A robot's wrist block swings on a fixed pin between two cheeks. The cheeks must be clamped tight by the pin's screw, yet the block has to turn freely.

- Cheeks: inner faces 66.68 mm apart.
- Pin: 12 mm diameter, running through both cheeks.
- Block: 63.5 mm wide, centred between the cheeks, with a 23 mm bore through it.
- Two ball bearings, 15 × 28 × 7 mm, sit flush in the block's outer faces. Their inner rings are 19.2 mm across at the face.
- Clamping force: about 6 kN. None of it may press sideways on the bearings.
- The pivot carries about 1.3 kN and swings through 90 degrees.
- Design the piece that fills the space between pin and bearings, one from each side: 120 a year.

If the clamping force went through the bearings it would load their balls sideways. So I give it a path of its own: two equal sleeves meet in the middle of the block and together fill the 66.68 mm between the cheeks.

Each has a 15 mm body, 31.775 mm long and lightly pressed into its bearing, and an 18.5 mm flange against the cheek. The flange touches only the inner ring. It stands 0.025 mm off the bearing, 0.05 mm for the pair. Clamping takes up part of that: 6 kN on the body's 64 mm² shortens each sleeve by 0.014 mm. With a gap of only 0.01 mm the flanges would close it and press sideways on the bearings. As it is, the clamped pair keeps about 0.02 mm of play.

The wall is just 1.5 mm. Where the sleeves meet, the chamfers leave about 38 mm², and 6 kN presses there with 158 MPa. C45 takes that. The pin inside carries the bending.

Both are turned from bar, with the length held closely because it sets the play.

The part in OpenSCAD (millimetres):

```openscad
// Wrist spacer.

$fn = 96;

BEARING_BORE = 15;  // 6902
TIGHT = 0.02;  // interference of bearing seats and dowel holes
WRIST_HEAD = 66.675;
PIN_D = 12;
SPACER_FLANGE = 18.5;
WRIST_FLOAT = 0.05;  // the two spacers butt in the middle and are clamped between the cheeks, which takes 0.028 of the float
FLIP_W = 63.5;
EDGE = 0.3;

SPACER_FIT = BEARING_BORE + TIGHT / 2;
SPACER_END = (WRIST_HEAD - FLIP_W) / 2;

// A round body from its outer and inner contours, each as [diameter, z] with z rising.
module spun(outside, inside) {
    rotate_extrude()
        polygon([
            for (p = outside) [p[0] / 2, p[1]],
            for (i = [len(inside) - 1 : -1 : 0]) [inside[i][0] / 2, inside[i][1]]
        ]);
}

function bore(d, z0, z1, edge) =
    [[d + 2 * edge, z0], [d, z0 + edge], [d, z1 - edge], [d + 2 * edge, z1]];

spun(
    [
        [SPACER_FIT - 2 * EDGE, -FLIP_W / 2],
        [SPACER_FIT, -FLIP_W / 2 + EDGE],
        [SPACER_FIT, WRIST_FLOAT / 2],
        [SPACER_FLANGE, WRIST_FLOAT / 2],
        [SPACER_FLANGE, SPACER_END]
    ],
    bore(PIN_D, -FLIP_W / 2, SPACER_END, EDGE)
);
```
